Fingers must be kept out of the belt drive on the left of a robot's forearm. A technician opens it to renew the belt and grease the gear.

Datum: the elbow axis and the forearm's flat left face, with y toward the wrist.
- The face is bounded by a 48 mm radius round the elbow and a 36.5 mm radius round the wrist axis at y = 160, joined by tangents.
- Pulleys and belt lie between y = 65 and 180, near the centre line, and stand up to 12 mm above the face.
- M3 threads are at (±30, 112), 7 mm deep.
- The upper arm's hub fills a 44 mm radius round the elbow. When folded, the upper arm passes 16.5 mm above the face. Only its central pillar comes lower, to 1.5 mm above the face; it is 52 mm wide from 64 to 94 mm below the elbow, and widens to 62 mm at 52 mm below it. The elbow folds 120° from straight, and meets its metal stop 3.8° later.
- Indoor use, IP30. 800 a year.

At 800 a year a mould is reasonable, and a moulded shell can follow the forearm's rounded edge. I choose ABS with a 2 mm wall.

The height is fixed from both sides. The drive stands 12 mm high and the upper arm passes at 16.5 mm. The cover is 15 mm high outside and 13 mm inside, which leaves about 1 mm below and 1.5 mm above.

The rim follows the forearm's edge from y = 58 to the wrist end, and so stays clear of the elbow hub. Its corners at y = 58 are rounded by 7 mm, and clear the upper arm's pillar by about 4 mm at 120° and 0.7 mm at the metal stop. The walls lean in by 2° to leave the mould, and the outer edge is rounded by 5 mm.

Two screws sit in deep wells whose floors rest on the forearm. Tightening them clamps 2 mm of plastic against metal, and does not bend the shell. There are no other openings.

The model, in CadQuery:

```python
"""Forearm belt cover. The elbow axis is the z axis, y points to the wrist and z outward; the forearm's left face is at z = 41."""

from math import asin, cos, radians, sin

import cadquery as cq


def paired(*spots):
    return [(side * u, v) for u, v in spots for side in (1, -1)]


FOREARM = 160
CLEAR = {2: 2.4, 2.5: 2.9, 3: 3.4, 4: 4.5, 5: 5.5, 6: 6.6, 8: 9}
MOULD_DRAFT = 2
BARREL_HALF = 41  # the face that the screw bosses stand on
ELBOW_R = 48
FORK_R = 36.5
FORE_COVER_OUT = 56
FORE_COVER_LOW = 58
FORE_WALL, FORE_EDGE, FORE_COVER_SCREWS = 2, 5, paired((30, 112))


def fore_outline(low, inset=0):
    """The outline that a band takes round the elbow and fork circles, cut off below low."""
    lean = asin((ELBOW_R - FORK_R) / FOREARM)
    r = FORK_R - inset
    u_low = (ELBOW_R - inset - low * sin(lean)) / cos(lean)
    u_top, v_top = r * cos(lean), FOREARM + r * sin(lean)
    return (
        cq.Sketch()
        .segment((-u_low, low), (u_low, low))
        .segment((u_low, low), (u_top, v_top))
        .arc((u_top, v_top), (0, FOREARM + r), (-u_top, v_top))
        .segment((-u_top, v_top), (-u_low, low))
        .assemble()
    )


def wells(spots, seat, top, wall=0):
    """The wells that screws sit in; with a wall, the bosses round them."""
    d = 6.6 + 2 * wall
    return (
        cq.Workplane("XY", origin=(0, 0, seat - wall))
        .pushPoints(spots)
        .circle(d / 2)
        .extrude(top - seat + wall, taper=-1)
    )


def fore_cover_skin(rim, wall=0):
    outline = fore_outline(FORE_COVER_LOW + wall, wall).vertices("<Y").fillet(FORE_EDGE + 2 - wall).reset()
    return (
        cq.Workplane("XY", origin=(0, 0, rim))
        .placeSketch(outline)
        .extrude(FORE_COVER_OUT - wall - rim, taper=MOULD_DRAFT)
        .faces(">Z")
        .edges()
        .fillet(FORE_EDGE - wall)
    )


seat = BARREL_HALF + FORE_WALL

room = fore_cover_skin(BARREL_HALF, FORE_WALL).cut(wells(FORE_COVER_SCREWS, seat, 100, FORE_WALL))

cover_screw_holes = (
    cq.Workplane("XY", origin=(0, 0, BARREL_HALF))
    .pushPoints(FORE_COVER_SCREWS)
    .circle((CLEAR[3] + 0.4) / 2)
    .extrude(FORE_WALL)
)

result = (
    fore_cover_skin(BARREL_HALF)
    .cut(room)
    .cut(wells(FORE_COVER_SCREWS, seat, 100))
    .cut(cover_screw_holes)
)
```
